Splashes and dust must stay out of the 230 V terminal box on the side of our pump motor. Design the seal between the box and its seat on the motor.

Both faces are 78 mm square with 5 mm corner radii; measure from their centre. Four M4 screws sit on a 66 mm square. Round each one the box has a stop, 7.2 mm in diameter, that touches the motor and holds the faces 0.8 mm apart. Along its sides the box's rim is 2.2 mm wide. The motor's seat has an opening 70 mm across both ways, less a 7.5 mm square in each corner, and it must stay clear for the wiring and a capacitor.

The joint stands upright on a warm motor that runs all day in rooms of 10 to 40 °C. It sees fumes but no standing solvent. We build 1,500 pumps a year with one box each.

Two flat faces with a fixed gap call for a flat gasket, die-cut from sheet. EPDM ages well on a warm motor, and it would only suffer if solvent or oil stood on it.

The sheet is 1 mm thick. The stops close it to 0.8 mm, a squeeze of 20%, however hard the screws are tightened.

The outline follows the 78 mm faces. Along the sides the band is 4 mm wide, which covers the box's 2.2 mm rim with 1.8 mm to spare inwards and leaves the motor's opening free. In the corners it widens to 11.5 mm pads with 7.5 mm holes. These fit over the stops with 0.15 mm all round, so the stops also locate the gasket once the box is on.

The narrowest web, between a hole and the window, is 1.75 mm. The window's corners are rounded to 2 mm, which a bent steel rule can follow.

The part in CadQuery (millimetres):

```python
"""Box gasket."""

import cadquery as cq

BOX = 78
BOX_SCREWS = 66
GASKET_T = 1
GASKET_R = 2
GASKET_HOLE = 7.5

far, near = BOX / 2 - 4, BOX / 2 - 11.5

gasket_window = (
    cq.Workplane("XY")
    .rect(2 * far, 2 * near)
    .extrude(GASKET_T)
    .union(cq.Workplane("XY").rect(2 * near, 2 * far).extrude(GASKET_T))
    .edges("|Z")
    .fillet(GASKET_R)
)

gasket = (
    cq.Workplane("XY")
    .rect(BOX, BOX)
    .extrude(GASKET_T)
    .edges("|Z")
    .fillet(5)
    .cut(gasket_window)
    .faces(">Z")
    .workplane(origin=(0, 0, GASKET_T))
    .rarray(BOX_SCREWS, BOX_SCREWS, 2, 2)
    .hole(GASKET_HOLE)
)

result = gasket
```
